At each head of an embroidery machine the operator changes a bobbin through an opening in the table. It needs a lid that comes out by hand, without tools, many times a shift. Six per machine, 360 a year.

The table has a rebate for it, 2 mm deep and 100 mm wide, with 7 mm corner radii. From the rebate's front edge:
- the opening below starts at 8 mm and is 85 mm wide, which leaves a ledge of 7.5 mm at each side;
- the rebate ends at 121.8 mm;
- the needle plate, level with the table, starts at 122 mm. There is no ledge at that end.

Cloth slides over the lid all day and must not catch. A hand may rest on it with 200 N.

The lid lies loose in its rebate, held by its own fit, so it is one flat plate with nothing to undo. Stainless 304, 2 mm thick, fills the rebate's depth and lies level with table and needle plate. It doesn't rust or mark the cloth as paint would once worn.

It measures 99.4 × 121.2 mm with 6.7 mm corners. That leaves 0.3 mm to the rebate's edges and 0.5 mm to the needle plate: loose enough to lift, too narrow to take in cloth.

A 20 mm hole, centred 28 mm from the rebate's front edge, takes a fingertip. It lies over the opening, so the finger can hook under the plate.

The sides rest on their ledges and span 85 mm. A 200 N hand over an 85 mm strip gives (200 × 85/4)/57 = 75 MPa. The laser-cut edges are broken in the tumbler, for the cloth and for fingers.

The model, in build123d:

```python
"""Hook cover. y = 0 is at the needle's hole in the needle plate, 158 mm behind the rebate's front edge; the underside is on z = 0."""

import math
from build123d import *

UP, DOWN, RIGHT, LEFT, REAR, FRONT = (Vector(v) for v in [(0, 0, 1), (0, 0, -1), (1, 0, 0), (-1, 0, 0), (0, 1, 0), (0, -1, 0)])
CUT = Mode.SUBTRACT
STANDING = (Align.CENTER, Align.CENTER, Align.MIN)
PLATE_W, PLATE_Y, HATCH_Y, HATCH_LAP = 42, (-36, 114), -150, 8


def at(x=0, y=0, z=0, way=UP, side=None):
    """A place whose z points along way; if way is level, its y points up."""
    way = Vector(way)
    return Location(Plane((x, y, z), side or (RIGHT if abs(way.Z) > 0.999 else UP.cross(way)), way))


def polar(origin, length, angle, across=0):
    c, s = math.cos(math.radians(angle)), math.sin(math.radians(angle))
    return origin[0] + length * c - across * s, origin[1] + length * s + across * c


def heading(a, b):
    return math.degrees(math.atan2(b[1] - a[1], b[0] - a[0]))


def beside(corners, gap, closed=False):
    """The same corners moved to the left of their way by gap."""
    moved = []
    for k, c in enumerate(corners):
        before, after = heading(corners[k - 1], c), heading(c, corners[(k + 1) % len(corners)])
        if not closed:
            before, after = (after if k == 0 else before), (before if k == len(corners) - 1 else after)
        turn = (after - before + 180) % 360 - 180
        moved.append((*polar(c, gap / math.cos(math.radians(turn / 2)), before + turn / 2 + 90), turn))
    return moved


def outline(corners):
    """A sketch through corners (x, y) or (x, y, fillet radius)."""
    ends = []
    for k, (c, (_, _, turn)) in enumerate(zip(corners, beside(corners, 0, True))):
        r, way = (c[2] if len(c) > 2 and abs(turn) > 0.01 else 0), heading(corners[k - 1], c)
        reach = r * math.tan(math.radians(abs(turn) / 2))
        crown = polar(c, r / math.cos(math.radians(turn / 2)) - r, way + turn / 2 + math.copysign(90, turn))
        ends.append((polar(c, -reach, way), crown, polar(c, reach, way + turn), r))
    with BuildSketch() as sketch:
        with BuildLine():
            for k, (start, crown, end, r) in enumerate(ends):
                if math.dist(ends[k - 1][2], start) > 1e-6:
                    Line(ends[k - 1][2], start)
                if r:
                    ThreePointArc(start, crown, end)
        make_face()
    return sketch.sketch


def oblong(x0, x1, y0, y1, r=0):
    return outline([(x0, y0, r), (x1, y0, r), (x1, y1, r), (x0, y1, r)])


def bosses(d, length, points=((0, 0),), way=UP, mode=Mode.ADD):
    with Locations(*[at(*p, way=way) for p in points]):
        Cylinder(d / 2, length, align=STANDING, mode=mode)


def holes(d, depth, points=((0, 0),), way=UP):
    bosses(d, depth, points, way, CUT)


def hatch(play):
    """The rebate round the opening through which a hand changes the bobbin."""
    w = PLATE_W + HATCH_LAP - play
    return oblong(-w, w, HATCH_Y - HATCH_LAP + play, PLATE_Y[0] - 0.2 - play, 7 - play)


with BuildPart() as p:
    extrude(hatch(0.3), 2)
    holes(20, 2, [(0, HATCH_Y + 20)])

result = p.part
```
